Two optical sensors look straight down at the delivery, where the sheets drop. They hang from an aluminium rail that is too high for them, so each needs a holder to bring it down; that is 240 holders a year.

The datum is the rail's underside. The rail is 20 mm thick and has an M12 hole tapped right through for each holder. The sensor's lens should lie 74 mm below the datum, with a few millimetres of adjustment upward. Its body is threaded M12 × 1 for 36 mm from the lens, followed by a plain end 9 mm across and 9 mm long. It comes with a thin lock nut, 18 mm across flats.

The lead, 4.7 mm thick, leaves the plain end and should go up through the rail, out of the way of the sheets. Its plug is fitted afterwards. Expect an occasional knock by hand, say 50 N at the lens.

The lead has to run up the middle, so the holder is a hollow stem: a 6 mm bore passes the 4.7 mm lead before its plug goes on.

The body is 18 mm across and 48 mm long. Its upper face seats on the rail, and a 20 mm stud with an M12 thread fills the tapped hole. A 9.4 mm undercut below the thread lets the shoulder pull up flat.

The lower end is tapped M12 × 1. With the lens at 74 mm the sensor's thread enters by 10 mm. The hole is 25 mm deep, so the sensor can still be screwed 6 mm higher. The 18 mm end face matches the lock nut and leaves 3 mm of wall round the thread.

The undercut is the weakest section. A 50 N knock at the lens gives 50 × 74 = 3,700 N mm on a section modulus of 68 mm³, or 54 MPa, well within what 6061-T6 bears. Aluminium turns quickly and needs no coating here.

The part in FreeCAD (millimetres):

```python
"""Sensor stem."""

import FreeCAD as App
import Part
from FreeCAD import Vector

SENSOR_STEM = 48


def turned(profile):
    """Revolves corners (radius, z) about z."""
    points = [Vector(r, 0, z) for r, z in profile]
    face = Part.Face(Part.makePolygon(points + points[:1]))
    return face.revolve(Vector(0, 0, 0), Vector(0, 0, 1), 360)


def stepped(start, steps, bore=0, edge=0.5):
    """A shaft or bush along z from start: steps are (diameter, z at which it ends); both ends are chamfered."""
    profile, z = [], start
    for d, end in steps:
        profile += [(d / 2, z), (d / 2, end)]
        z = end
    foot, head = profile[0][0], profile[-1][0]
    if edge:
        profile = [(foot - edge, start), (foot, start + edge), *profile[1:-1], (head, z - edge), (head - edge, z)]
    return turned([(bore / 2, start), *profile, (bore / 2, z)])


stem = stepped(-SENSOR_STEM, [(18, 0), (9.4, 3.5), (12, 20)], bore=6)
stem = stem.cut(Part.makeCylinder(12 / 2, 25, Vector(0, 0, -SENSOR_STEM)))

result = stem
Part.show(result)
```
